A robot's elbow is a fork with two cheeks, each 7 mm thick. Two bearings lie flush with each cheek's outer face and need something to keep them in. One piece should fit both cheeks.

Datum: the elbow axis on the cheek's face, x along the cover.
- Elbow bearing 25 × 37 × 7 at (0, 0); its inner ring and axle turn.
- Idler bearing 8 × 16 × 5 at (72.5, 3.8) on one cheek and at (72.5, −3.8) on the other; its inner ring and shaft turn.
- The cheek ends 43 mm from the elbow axis and runs on past the idler.
- Up to 100 N along the axes when the arm lies on its side.
- People touch it; no sharp edges or proud heads.
- 24 a year.

The two idler positions mirror each other, so a cover that is symmetrical about its centreline fits either cheek. It is milled from 6061 plate, 4 mm thick, with round ends of 41 and 33 mm radius, 65 mm apart.

It must press on outer rings only. A recess 33 mm across and 1 mm deep clears the elbow's turning ring and leaves 2 mm of contact all round under the 37 mm one. At the idler the recess is a slot, 13 mm wide and long enough for both positions; the 16 mm ring still bears on 1.5 mm at either side of it.

Eight M3 countersunk screws, six of them round the elbow bearing, lie flush. The outer edge has a 2.5 mm chamfer, and the outline stays 2 mm inside the cheek's round end.

The model, in FreeCAD:

```python
"""Elbow cover."""

import math
import FreeCAD as App
import Part
from FreeCAD import Vector

Z = Vector(0, 0, 1)


def polar(radius, angle, centre=Vector(0, 0, 0)):
    return centre + Vector(radius * math.cos(math.radians(angle)), radius * math.sin(math.radians(angle)), 0)


UPPER_ARM = 550
ELBOW_OFFSET = 45
ELBOW_AT = (ELBOW_OFFSET, UPPER_ARM)
COVER_END = (2, 501)
ELBOW_R = 43
COVER_END_R = 33
IDLER_AT = (0, 493)
IDLER_SPAN, COVER_SPAN = (math.dist(ELBOW_AT, at) for at in (IDLER_AT, COVER_END))
IDLER_ANGLE, COVER_ANGLE = (math.degrees(math.atan2(z - UPPER_ARM, x - ELBOW_OFFSET)) for x, z in (IDLER_AT, COVER_END))
ELBOW_COVER_T = 4
ELBOW_COVER_BOLTS = [p + Z * ELBOW_COVER_T for p in [polar(31, a) for a in (55, 110, 155, -155, -110, -55)] + [polar(23, a, Vector(COVER_SPAN, 0, 0)) for a in (80, -80)]]
CLEARANCES = {2: 2.4, 2.5: 2.9, 3: 3.4, 4: 4.5, 5: 5.5, 6: 6.6, 8: 9, 10: 11}


def countersunk(m, depth):
    r, big = CLEARANCES[m] / 2, 1.12 * m  # ISO 10642 head
    head = Part.makeCone(r, big, big - r, Vector(0, 0, r - big))
    return head.fuse(Part.makeCylinder(r, depth, Vector(0, 0, -depth))).removeSplitter()


def belt_line(circles):
    """The closed line of arcs and tangents round circles (centre, radius), given anticlockwise."""
    normals = []
    for (a, ra), (b, rb) in zip(circles, circles[1:] + circles[:1]):
        normals.append(math.degrees(math.atan2(b.y - a.y, b.x - a.x) - math.acos((ra - rb) / (b - a).Length)))
    edges = []
    for k, ((c, r), (n, rn)) in enumerate(zip(circles, circles[1:] + circles[:1])):
        first, last = normals[k - 1], normals[k]
        edges.append(Part.Arc(*(polar(r, a, c) for a in (first, first + (last - first) % 360 / 2, last))).toShape())
        edges.append(Part.LineSegment(polar(r, last, c), polar(rn, last, n)).toShape())
    return Part.Wire(edges)


def hull(circles):
    return Part.Face(belt_line(circles))


cover = hull([(Vector(0, 0, 0), ELBOW_R - 2), (Vector(COVER_SPAN, 0, 0), COVER_END_R)]).extrude(Z * ELBOW_COVER_T)
cover = cover.makeChamfer(2.5, [e for e in cover.Edges if e.CenterOfMass.z > ELBOW_COVER_T - 0.01])
cover = cover.cut(Part.makeCylinder(33 / 2, 1))  # clears the axle's inner ring
cover = cover.cut(hull([(polar(IDLER_SPAN, side * (IDLER_ANGLE - COVER_ANGLE)), 6.5) for side in (-1, 1)]).extrude(Z))  # and the idler's, on either cheek
screw = countersunk(3, ELBOW_COVER_T)
cover = cover.cut([screw.translated(p) for p in ELBOW_COVER_BOLTS])

result = cover
Part.show(result)
```
